Two of these hold the folding blades of a drone's propeller between them, 8 mm apart. With four propellers on each of 500 aircraft, we need 4,000 a year, and upper and lower should be the same.

Datum: rotor axis. The blades pivot at x = ±21 mm on M4 bolts; their roots have a radius of 9 mm. Four M3 screws on a 22 mm circle, at 45 degrees to x, pass through both plates into the motor's boss, which is 29 mm across. A round head on the motor's shaft, 12 mm across and 2 mm high, stands up from the boss and is there to centre the lower plate.

At 5,600 rpm each 26 g blade, with its centre of mass 120 mm out, pulls with about 1,070 N. Its 30 N of lift bends the root with some 5.4 N m. Rain and 45 °C.

Blade pull sets the strength. Each plate takes half of 1,070 N, and the bending moment adds a pair of about 510 N across the plates, so the lower one sees some 1,050 N at a bolt. In 2.5 mm sheet under an M4 bolt that is 105 MPa of bearing pressure. I choose 7075-T6, which yields at over four times that, since the load returns with every flight.

The shape is a disc of 15.5 mm radius, which covers the boss, with straight flanks running to 8 mm radius ends round the pivots. That leaves 5.9 mm of metal outside each bolt hole.

The middle hole is 12.03 mm, held between 12.02 and 12.04 mm, measured after anodising. On the shaft's 12 mm head that leaves at most 0.02 mm of play all round, so the head centres the lower plate. A 12.2 mm hole would leave 0.1 mm, as much as the M3 holes leave round their screws, and would not centre it. With both blades 0.1 mm off the axis, their 52 g shake the arm with some 1.8 N at 5,600 rpm; the 0.02 mm accounts for under 0.4 N. The M3 holes are 3.2 mm and the pivots 4.2 mm. The plate is flat and symmetrical, so one part milled from sheet serves above and below without tooling. I don't have it cut by laser, whose melted edge has fine cracks in 7075, and these can grow under a load that returns. Bare 7075 pits in rain, so the plate is anodised.

CAD program (CadQuery, mm):

```python
"""Hub plate."""

import math
import cadquery as cq

SHAFT_HEAD_D = 12
BLADE_PIVOT = 21
HUB_T = 2.5
HUB_PCD = 22
HUB_R = 15.5
HUB_END_R = 8

lean = math.acos((HUB_R - HUB_END_R) / BLADE_PIVOT)
near = (HUB_R * math.cos(lean), HUB_R * math.sin(lean))
far = (BLADE_PIVOT + HUB_END_R * math.cos(lean), HUB_END_R * math.sin(lean))

result = (
    cq.Workplane("XY")
    .moveTo(-near[0], near[1])
    .threePointArc((0, HUB_R), near)
    .lineTo(*far)
    .threePointArc((BLADE_PIVOT + HUB_END_R, 0), (far[0], -far[1]))
    .lineTo(near[0], -near[1])
    .threePointArc((0, -HUB_R), (-near[0], -near[1]))
    .lineTo(-far[0], -far[1])
    .threePointArc((-BLADE_PIVOT - HUB_END_R, 0), (-far[0], far[1]))
    .close()
    .extrude(HUB_T)
    .faces(">Z").workplane(origin=(0, 0, 0))
    .hole(SHAFT_HEAD_D + 0.03)  # centres the lower plate: 12.02 to 12.04 across after anodising
    .faces(">Z").workplane(origin=(0, 0, 0))
    .polarArray(HUB_PCD / 2, 45, 360, 4)
    .hole(2 * 1.6)
    .faces(">Z").workplane(origin=(0, 0, 0))
    .pushPoints([(-BLADE_PIVOT, 0), (BLADE_PIVOT, 0)])
    .hole(2 * 2.1)
)
```
